We need a white dial for a pocket watch with hour and minute hands at the centre and a small seconds hand at 6. It must be readable to the minute and the second, and must not fade.

Heights are from the movement's top face, on which the dial lies. The bezel around it has a 43 mm bore, with a ledge 0.7 mm up. The hour wheel's pipe, 2.5 mm across, comes through the centre. The seconds pipe, 1 mm across, comes through 10.4 mm below it. The seconds hand is 6.5 mm long and sweeps between 0.5 and 0.7 mm up. The hour hand's underside is at 0.9 mm, and the minute hand's tip reaches 18.3 mm.

The movement has holes for two copper feet of 1 mm, 18.9 mm from the centre, at 116° and -49° from the 3 o'clock line. Each foot is locked there by a screw. Yearly need: 300.

White that doesn't fade means a stoved lacquer with titanium white. Fired enamel lasts as well, but it would flow into the engraved ticks. To keep so thin a disc flat it must also coat the back, and at 0.08 mm a side that makes 0.76 mm, too much for the bezel's ledge. The disc is of copper, like its feet, 42.8 mm across and 0.6 mm thick. With 0.04 mm of primer and lacquer on its face it stays 0.06 mm under the ledge.

At that thickness the seconds hand would scrape, as its underside is at 0.5 mm. So I sink a circle of 7 mm radius by 0.3 mm around its axis, which leaves 0.2 mm under the hand before lacquer.

The ticks are engraved with a 90° point, so depth sets width. Minute ticks are 0.1 mm deep and 0.2 mm wide, and each fifth is twice that, which makes it stand out. They run from about 17.6 to 18.5 mm, where the minute hand's tip falls. Sixty ticks, at most 0.1 mm deep, ring the seconds circle. Once the white is stoved, ticks and circles are filled with black lacquer and the face is wiped clean, so that they show.

The holes are 2.8 and 1.2 mm, clear of the pipes. On the back, two recesses 0.25 mm deep place the feet for brazing, which is done before lacquering.

The part in FreeCAD (millimetres):

```python
"""Dial. The movement's top face, on which it lies, is at z = 3.9 here; 3 o'clock is toward +x and 12 toward +y."""

from math import cos, radians, sin

import FreeCAD as App
import Part
from FreeCAD import Vector


def polar(r, angle, about=(0, 0)):
    return about[0] + r * cos(radians(angle)), about[1] + r * sin(radians(angle))


BRAZE = 0.05
PLATE_TOP, DIAL_R, DIAL_T, SECONDS_R, SECONDS_SINK = 3.9, 21.4, 0.6, 7, 0.3
DIAL_FACE = PLATE_TOP + DIAL_T
CENTRE, FOURTH = (0, 0), (0, -10.4)
DIAL_HOLES = [(CENTRE, 2.8), (FOURTH, 1.2)]
MINUTE_TRACK, SECONDS_TRACK, SECONDS_FIFTH = (17.65, 18.45), (6.4, 6.8), 5.9
LINE_DEPTH, TICK_DEPTH, HOUR_DEPTH = 0.06, 0.1, 0.2  # cut with a 90 degree point
FOOT_LINES = (116, -49)
DIAL_FOOT_R = 18.9
DIAL_FOOT_D = 1
DIAL_FOOT_SEAT = 0.25
DIAL_FEET = [polar(DIAL_FOOT_R, angle) for angle in FOOT_LINES]


def ticks(at, face, first, start, end, deep):
    """Twelve ticks around a track, the first of them at the angle first."""
    x = start - deep / 2
    profile = Part.makePolygon([Vector(x, 0, -deep), Vector(x, deep, 0), Vector(x, -deep, 0), Vector(x, 0, -deep)])
    tick = Part.Face(profile).extrude(Vector(end - start + deep, 0, 0))
    return [
        tick.rotated(Vector(0, 0, 0), Vector(0, 0, 1), first + 30 * i).translated(Vector(*at, face))
        for i in range(12)
    ]


def ring(at, face, r):
    """A circular line of radius r."""
    profile = Part.makePolygon([
        Vector(r, 0, -LINE_DEPTH),
        Vector(r + LINE_DEPTH, 0, 0),
        Vector(r - LINE_DEPTH, 0, 0),
        Vector(r, 0, -LINE_DEPTH),
    ])
    line = Part.Face(profile).revolve(Vector(0, 0, 0), Vector(0, 0, 1), 360)
    return line.translated(Vector(*at, face))


def dial_tracks():
    """Each track as centre, face, circles, and the (from, to, depth) of its fifth and its other ticks."""
    return [(CENTRE, DIAL_FACE, MINUTE_TRACK, (*MINUTE_TRACK, HOUR_DEPTH), (*MINUTE_TRACK, TICK_DEPTH)),
            (FOURTH, DIAL_FACE - SECONDS_SINK, SECONDS_TRACK[:1], (SECONDS_FIFTH, SECONDS_TRACK[1], TICK_DEPTH), (*SECONDS_TRACK, TICK_DEPTH * 0.8))]


dial = Part.makeCylinder(DIAL_R, DIAL_T, Vector(0, 0, PLATE_TOP))
for at, diameter in DIAL_HOLES:
    dial = dial.cut(Part.makeCylinder(diameter / 2, DIAL_T, Vector(*at, PLATE_TOP)))
dial = dial.cut(Part.makeCylinder(SECONDS_R, SECONDS_SINK, Vector(*FOURTH, DIAL_FACE - SECONDS_SINK)))
for foot in DIAL_FEET:
    dial = dial.cut(Part.makeCylinder((DIAL_FOOT_D + BRAZE) / 2, DIAL_FOOT_SEAT, Vector(*foot, PLATE_TOP)))
for at, face, circles, fifth, other in dial_tracks():
    for k in range(5):
        dial = dial.cut(ticks(at, face, 6 * k, *(other if k else fifth)))
    for r in circles:
        dial = dial.cut(ring(at, face, r))

result = dial
Part.show(result)
```
